Design the left half of a toy dinosaur's tail, which a child presses down by 15 degrees and also grabs, with up to 15 N from any side at a tip about 169 mm behind the pivot. From the pivot, x rearward, y up and z out from the middle, a lever's blade enters the tail to x = 36.5; it is 13 mm wide, about 11 mm deep, and has a 3.5 mm web with holes at (13, -1.6) and (29, -4.7). The right half has 3.5 mm pins that pass through these holes to z = 5.25 and a 2.6 mm peg, 3.5 mm long, at (81, -14); clip-on armour has nubs, 1.8 mm wide, that end at (20, -15, 12.0) and (69, -19, 7.5), the root moves inside a body opening 29.8 mm wide, round 7 mm bosses that stand in from the body's walls to z = 8.25 at the pivot, and 100,000 halves are needed a year.

The tip load makes 15 × 156 = 2.3 N m at the blade's first hole, so the grip on the blade decides the inside. Two bulkheads, 2 mm thick with 14 mm between them, close round the blade with less than 0.1 mm of play on each side. Each stands at one of the web's holes and carries a boss that receives the right half's pin, so the lever can't pull out once the halves are glued.

PVC suits a piece that is grabbed and dropped. The wall is 2 mm, and the hollow ends about 115 mm behind the pivot; beyond that the half is only 2.6 to 4.5 mm thick and is moulded solid.

The root is 26.8 mm wide, which leaves 1.5 mm each side in the body's opening. Two small flats carry 45 degree dimples for the armour's nubs. These and all sockets point along the mould's opening, so no slides are needed.

The part in CadQuery (millimetres):

```python
"""Tail left. X runs rearward, Y up and Z out from the parting plane, as in the brief, but the pivot lies at (231, 109, 0)."""

import math
import cadquery as cq

DRAFT, SLIGHT = 1.0, 0.6  # on walls; on ribs, posts and holes
SHELL = 2.0  # wall of the animal
SINK = 1.5  # bodies run this far past the parting plane and are trimmed there
TALL = 34  # reaches through any half shell
SEAM, SEAM_DEPTH = 0.8, 0.35  # engraved panel lines and wrinkles
NUB = 1.8  # armour clips on: its walls spring apart, and 45 degree nubs, this wide at the tip, drop into dimples of the skin
DEEP, SHALLOW = 0.6, 0.4  # how far a nub drops in, on a springy wall and on a stiff one
GLUE = 0.15
LEAD = 0.3  # lead-in chamfer
PEG, PEG_LENGTH, PEG_POST = 2.6, 3.5, 4.8


def section(x, low, high, wide, full, sink):
    """Half outline across X: low to high in Y and wide in Z. full: 2 is an ellipse, 4 is nearly square."""
    k = 8 / 3 * (2 ** (-1 / full) - 0.5)
    mid, half, rise = (low + high) / 2, (high - low) / 2, wide + sink
    lean = min(math.tan(math.radians(2 * DRAFT)) * rise, 0.1 * half)
    foot, crown, head = cq.Vector(x, low, -sink), cq.Vector(x, mid, wide), cq.Vector(x, high, -sink)
    tangents = [cq.Vector(0, 6 * lean, 6 * k * rise), cq.Vector(0, 6 * k * half, 0), cq.Vector(0, 6 * lean, -6 * k * rise)]
    arch = cq.Edge.makeSpline([foot, crown, head], tangents=tangents, parameters=[0, 0.5, 1], scale=False)
    return cq.Wire.assembleEdges([arch, cq.Edge.makeLine(head, foot)])


def domed(row, depth, keep):
    """Rows that close the rear end over depth, tip first; keep is the share of the height that stays at the tip."""
    x, low, high, wide, full = row
    mid, half = (low + high) / 2, (high - low) / 2
    return [(x - depth * (1 - math.sqrt(1 - f * f)), mid - half * (keep + (1 - keep) * f), mid + half * (keep + (1 - keep) * f), wide * f, full)
            for f in (0.1, 0.25, 0.4, 0.55, 0.7, 0.82, 0.92, 1)]


def evened(rows, count):
    """Rows at even steps on curves that pass through the given ones without overshooting."""
    steps = [math.hypot(b[0] - a[0], max(abs(v - u) for u, v in zip(a[1:4], b[1:4]))) for a, b in zip(rows, rows[1:])]
    rates = [[(v - u) / h for u, v in zip(a, b)] for a, b, h in zip(rows, rows[1:], steps)]
    slopes = [rates[0], *([2 * p * q / (p + q) if p * q > 0 else 0 for p, q in zip(a, b)] for a, b in zip(rates, rates[1:])), rates[-1]]
    out = []
    for i in range(count):
        s, k = i * sum(steps) / (count - 1), 0
        while k < len(steps) - 1 and s > steps[k]:
            s, k = s - steps[k], k + 1
        t, h = s / steps[k], steps[k]
        out.append([(1 + 2 * t) * (1 - t) ** 2 * a + t * (1 - t) ** 2 * h * p + t * t * (3 - 2 * t) * b + t * t * (t - 1) * h * q
                    for a, b, p, q in zip(rows[k], rows[k + 1], slopes[k], slopes[k + 1])])
    return out


def form(rows, end, count, grow=0.0):
    """A sculpted half body, grown or shrunk all round, from rows of (place, low, high, half width, fullness).

    end: (depth, keep) rounds the rear end."""
    grown = []
    for k, row in enumerate(rows):
        a, b = rows[max(k - 1, 0)], rows[min(k + 1, len(rows) - 1)]
        low, high, wide = (grow * math.hypot(1, (b[i] - a[i]) / (b[0] - a[0])) for i in (1, 2, 3))
        grown.append((row[0], row[1] - low, row[2] + high, row[3] + wide, row[4]))
    first, *middle, last = grown
    first = (first[0] + 0.1 * grow, *first[1:])
    last = (last[0] + grow, *last[1:])
    grown = [first, *middle, *domed(last, end[0] + grow, end[1])[::-1]]
    return cq.Workplane(obj=cq.Solid.makeLoft([section(*row, SINK - 0.17 * grow) for row in evened(grown, count)]))


def spread(points, by):
    """The corners of a counterclockwise outline, moved outward."""
    spots, out = [cq.Vector(x, y, 0) for x, y in points], []
    for before, p, after in zip(spots[-1:] + spots[:-1], spots, spots[1:] + spots[:1]):
        u, v = (p - before).normalized(), (after - p).normalized()
        reach = by / (1 + u.dot(v))
        out.append((p.x + (u.y + v.y) * reach, p.y - (u.x + v.x) * reach))
    return out


def post(at, d, z0, z1, draft=DRAFT):
    """A round of diameter d at z0, narrowing by draft toward z1."""
    length = z1 - z0
    return cq.Solid.makeCone(d / 2, d / 2 - length * math.tan(math.radians(draft)), length, cq.Vector(*at, z0))


def turned(at, profile):
    """A solid of revolution about Z through at, from corners (radius, z)."""
    return cq.Workplane("XZ", origin=(*at, 0)).polyline(profile).close().revolve(360, (0, 0, 0), (0, 1, 0))


def bore(at, d, z0, z1):
    """A hole that opens at z0 with a lead-in and ends at z1, where it is d across."""
    mouth = d / 2 + (z1 - z0) * math.tan(math.radians(SLIGHT))
    return turned(at, [(0, z0 - 0.2), (mouth + LEAD + 0.2, z0 - 0.2), (mouth, z0 + LEAD), (d / 2, z1), (0, z1)])


def boss(at, d, z0=-4.0):
    """A post that stands on the inside of a shell and ends at z0, where it is d across."""
    return post(at, d, z0, TALL, -SLIGHT)


LEVER_WEB = 3.5
LEVER_HALF = 6.5
# the lever inside the tail, as two outlines that overlap and meet at the bend (245, 101.5) of its underside
LEVER_END = [(224, 105.5), (266, 97.5), (267.5, 108.5), (246, 113), (232, 114)]
LEVER_NECK = [(234, 103), (256, 100), (256, 108), (234, 108)]
TAIL_KEYS, KEY = [(244, 107.4), (260, 104.3)], 3.5  # pins of the tail that go through the lever's web
TAIL_ROWS = [(220, 92, 126, 12.4, 2.2), (231, 88, 129.5, 13.4, 2.2), (241, 83.3, 128, 13.4, 2.3), (257, 81.3, 121.5, 12, 2.3), (288, 82, 111.3, 9, 2.3),
             (320, 85.3, 104, 6.3, 2.3), (348, 90, 101, 4.5, 2.3),
             (365, 88.3, 95, 3.8, 2.3), (378, 81, 88.3, 3.3, 2.3), (390, 70.5, 77, 3, 2.3), (399.8, 63.5, 70, 2.6, 2.3)]
TAIL_OUTLINE = [(224.5, 60), (224.5, 93), (235.2, 103), (235.2, 113.5), (229, 119), (229, 140), (410, 140), (410, 60)]
TAIL_WRINKLES = [(x + 0.5, 84.5) for x in range(237, 290, 6)]  # middles; each runs 3 along X and 13 up
TAIL_PEGS = [(312, 95)]
COVER_NUBS = {(251, 94): (12.6, DEEP), (300, 90): (7.9, SHALLOW)}

# skin
wrinkles = (
    cq.Workplane("XY", origin=(0, 0, -3))
    .placeSketch(cq.Sketch().push(TAIL_WRINKLES).rect(math.hypot(3, 13), SEAM, angle=math.degrees(math.atan2(13, 3))))
    .extrude(TALL + 3)
    .cut(form(TAIL_ROWS, (3, 0.6), 24, -SEAM_DEPTH))
)
limits = (
    cq.Workplane("XY", origin=(0, 0, -3))
    .placeSketch(cq.Sketch().polygon([*TAIL_OUTLINE, TAIL_OUTLINE[0]]).vertices(">>X[-2]").fillet(3))
    .extrude(TALL + 3, taper=DRAFT)
)
skin = form(TAIL_ROWS, (3, 0.6), 24).cut(wrinkles).intersect(limits)
for at, (z, depth) in COVER_NUBS.items():
    skin = skin.union(post(at, 6.2, z - 3, z, 5))  # flats for dimples where the skin falls away
for at, (z, depth) in COVER_NUBS.items():
    # the seats of those nubs, which bear on their flanks
    low = z - depth - 0.2
    skin = skin.cut(turned(at, [(0, low), (NUB / 2 - 0.2, low), (NUB / 2 + 2.5, low + 2.7), (0, low + 2.7)]))

# room
room = form(TAIL_ROWS[:7], (8, 0.5), 14, -SHELL)
root = SHELL / 2 + (TALL + 4) * math.tan(math.radians(SLIGHT))
for x, y in TAIL_KEYS:
    # bulkheads, which close round the lever
    room = room.cut(
        cq.Workplane("XZ", origin=(x, y, 0))
        .polyline([(-SHELL / 2, -4), (SHELL / 2, -4), (root, TALL), (-root, TALL)])
        .close()
        .extrude(30, both=True)
    )
lever_end = spread(LEVER_END, GLUE / 2)
lever = (
    cq.Workplane("XY", origin=(0, 0, -1))
    .placeSketch(cq.Sketch().polygon([*lever_end, lever_end[0]]).vertices(">X or >>X[-2]").fillet(3 + GLUE / 2))
    .extrude(LEVER_HALF + GLUE / 2 + 1, taper=SLIGHT)
)
neck = (
    cq.Workplane("XY", origin=(0, 0, -1))
    .polyline(spread(LEVER_NECK, GLUE / 2))
    .close()
    .extrude(LEVER_HALF + GLUE / 2 + 1, taper=SLIGHT)
)
room = room.union(lever.union(neck))
for at in TAIL_KEYS:
    room = room.cut(boss(at, KEY + 2, LEVER_WEB / 2))
for at in TAIL_PEGS:
    room = room.cut(boss(at, PEG_POST))

# skin less room, trimmed at the parting plane
part = skin.cut(room).cut(cq.Workplane("XY", origin=(310, 100, 0)).rect(250, 120).extrude(-5))

# sockets
for at in TAIL_KEYS:
    part = part.cut(bore(at, KEY + GLUE / 2, LEVER_WEB / 2, 9))
for at in TAIL_PEGS:
    part = part.cut(bore(at, PEG + GLUE, 0, PEG_LENGTH + 1.5))

result = part
```
